Two plugs pass from a touch display on a rover's lid down into the electronics case. The opening must keep out mist and splashes.

- The lid has a window of 22 x 44 mm with 3 mm corner radii.
- Round the window is a recess of 34.6 x 56.6 mm with 9.3 mm corner radii, 0.5 mm deep.
- The display's flat back lies 3.5 mm above the recess's floor and has an opening of the same size as the window, in line with it.
- Pads on the lid set that distance, and four screws pull the display onto them. The screws must not have to pull hard, as both faces are plastic.
- The plugs must not catch when they are threaded through.
- The display comes off for repair, and the seal must stay with the lid.
- 20 a year.

The gap is set by the lid's pads, so the seal has to be soft and take up error. I use closed-cell foam sheet, 5 mm thick. In a 3.5 mm gap it is squeezed by 1.5 mm, or 30 percent, which seals without loading the plastic faces much.

The shape is a plain frame, 34 x 56 mm outside and 24 x 46 mm inside, so it is 5 mm wide all round. Outside it has 0.3 mm of play in the recess, which places it while its glue sets. Inside it stands 1 mm back from the window's edge, so that the squeezed foam doesn't bulge into the plugs' way.

It is cut by laser from the sheet. A cutting die would make the same frame, but 20 pieces a year don't repay one.

CAD program (CadQuery, mm):

```python
"""Display gasket."""

import cadquery as cq

FOAM_T = 5
GASKET_W = 5
LID_WINDOW = (22, 44)


def lid_window(grow, height):
    return (
        cq.Workplane("XY")
        .rect(LID_WINDOW[0] + 2 * grow, LID_WINDOW[1] + 2 * grow)
        .extrude(height)
        .edges("|Z")
        .fillet(3 + grow)
    )


result = lid_window(GASKET_W + 1, FOAM_T).cut(lid_window(1, FOAM_T))
```
